The back of a laser cutter's base cabinet needs a removable cover that keeps lint and fingers from the electrics. With x from the midline and z from the floor, the frame opening spans x = ±968 and z = 182 to 575 mm. M5 threaded inserts, 1 mm proud of the frame, stand at x = ±300 and ±900, z = 162 and 595. The frame ends at x = ±1,048 and z = 142, and a guard begins at z = 623.

Two 150 mm extraction pipes pass out at x = ±170, z = 488. The cover also carries a 92 mm fan, with screws on an 82.5 mm square, on the side of positive x, and an M20 gland for an air tube on the other. It must be earthed. Sixty a year are needed.

A flat 1.5 mm DC01 sheet, 2,016 × 453 mm, overlaps the opening by 30 mm or more on every side and stays 18 mm below the guard. Eight screws hold it, so it needs no folded edges, and it lies flat for cutting and coating.

The pipe holes are 153 mm, which leaves 1.5 mm all round, so that the panel slides off over pipes fixed to the machine.

The fan sits at x = 700, z = 440. Its grille is cut straight into the sheet as three rings of slots, 5 mm wide: too narrow for a finger, and no separate guard to buy. The gland's 20.5 mm hole is at x = −800, at the same height.

Powder coat insulates, so the screws' seats are left bare, and the screws themselves earth the panel.

The part in CadQuery (millimetres):

```python
"""Rear panel."""

import math

import cadquery as cq

SHEET = 1.5
CLEAR = {4: 4.5, 5: 5.5}  # clearance holes
GLAND_HOLE = 20.5


def grid(us, vs):
    return [(u, v) for u in us for v in vs]


def row(count, pitch, middle=0):
    return [middle + (k - (count - 1) / 2) * pitch for k in range(count)]


BASE_X = 1048
WIDE_TUBE = 80
POST_X = BASE_X - WIDE_TUBE / 2
EXHAUST_D, EXHAUSTS = 150, grid(row(2, 340), [488])
PANEL_ZS = (162, 595)
REAR_SCREW_XS = row(4, 600)
FAN_AT = (700, 440)
AIR_GLAND = (-800, 440)
VENT_RINGS = ((14, 28), (26, 50), (39, 62))
VENT_SLOT = 5
FAN_PITCH = 82.5


def polar(radius, angle, along=0):
    """A point on a circle, moved along the tangent there."""
    a = math.radians(angle)
    return (
        radius * math.cos(a) - along * math.sin(a),
        radius * math.sin(a) + along * math.cos(a),
    )


def arc_slot(wp, radius, middle, angle, width):
    """A round-ended slot along an arc about the workplane's origin."""
    start, end = middle - angle / 2, middle + angle / 2
    inner, outer = radius - width / 2, radius + width / 2
    return (
        wp.moveTo(*polar(inner, start))
        .threePointArc(polar(inner, middle), polar(inner, end))
        .threePointArc(polar(radius, end, width / 2), polar(outer, end))
        .threePointArc(polar(outer, middle), polar(outer, start))
        .threePointArc(polar(radius, start, -width / 2), polar(inner, start))
        .close()
    )


piece = (
    cq.Workplane("XZ")
    .moveTo(0, sum(PANEL_ZS) / 2)
    .rect(2 * POST_X, PANEL_ZS[1] - PANEL_ZS[0] + 20)
    .extrude(-SHEET)
    .edges("|Y")
    .fillet(5)
)

holes = (
    cq.Workplane("XZ")
    .pushPoints(grid(REAR_SCREW_XS, PANEL_ZS))
    .circle(CLEAR[5] / 2)
    .pushPoints(EXHAUSTS)
    .circle((EXHAUST_D + 3) / 2)
    .pushPoints([AIR_GLAND])
    .circle(GLAND_HOLE / 2)
    .extrude(-SHEET)
)

vent = (
    cq.Workplane("XZ", origin=(FAN_AT[0], 0, FAN_AT[1]))
    .circle(4)
    .rarray(FAN_PITCH, FAN_PITCH, 2, 2)
    .circle(CLEAR[4] / 2)
)
for radius, angle in VENT_RINGS:
    for middle in (0, 90, 180, 270):
        vent = arc_slot(vent, radius, middle, angle, VENT_SLOT)
vent = vent.extrude(-SHEET)

result = piece.cut(holes).cut(vent)
```
